The floor stand of a palletizing robot rests on two mild-steel hollow beams, 100 mm wide, 220 mm high and 6 mm in the wall, with outer corners of 12 mm radius, and the open front end of each must be shut against dirt and splashes. Taking the middle of the beam's end face as datum, a heavy plate lies on the beam with its underside 110 mm up and overhangs the end by 160 mm, and the floor-side face of the beam is 110 mm down. The closure carries no load, has to last as long as the stand, and is needed 3,000 times a year.

With no load to carry, the cap only has to match the beam and weld to it well. I cut it by laser from 6 mm S235. That is the beam's own steel and wall thickness, so the seam heats both sides alike.

The blank is 100 mm wide with 12 mm corner radii, so it follows the section all round. It is 219 mm high, not 220. The lower edge is flush with the beam, and the upper edge stays 1 mm below the overhanging plate, so the cap itself can never hold the plate off the beam. A proud weld bead still could, so the top seam is welded before the plate goes on, while a torch reaches all of it, and is ground flush with the beam. It has no holes and no bends. It is painted together with the finished stand, which covers the seam too.

CAD program (FreeCAD, mm):

```python
"""Beam cap, drawn where it stands under the robot: z is up from the floor, and the beam runs along x turned by 22 degrees about z.

The middle of the beam's end face, the brief's datum, is at (482, -312, 122).
"""

import FreeCAD as App
import Part
from FreeCAD import Vector

X, Z = Vector(1, 0, 0), Vector(0, 0, 1)
POSE = {1: -22, 2: -43, 3: 55, 4: 0, 5: 80, 6: 10}

BEAM_H = 220
BEAM_W = 100
SHOE_T = 12
BEAM_FRONT = 330
BEAM_Y = 470

cap = Part.makeBox(6, BEAM_W, BEAM_H - 1, Vector(BEAM_FRONT, -BEAM_Y - BEAM_W / 2, SHOE_T))
corners = [e for e in cap.Edges if abs(e.tangentAt(e.FirstParameter).dot(X)) > 0.9]
cap = cap.makeFillet(12, corners)

result = cap.rotated(Vector(0, 0, 0), Z, -POSE[1])
Part.show(result)
```
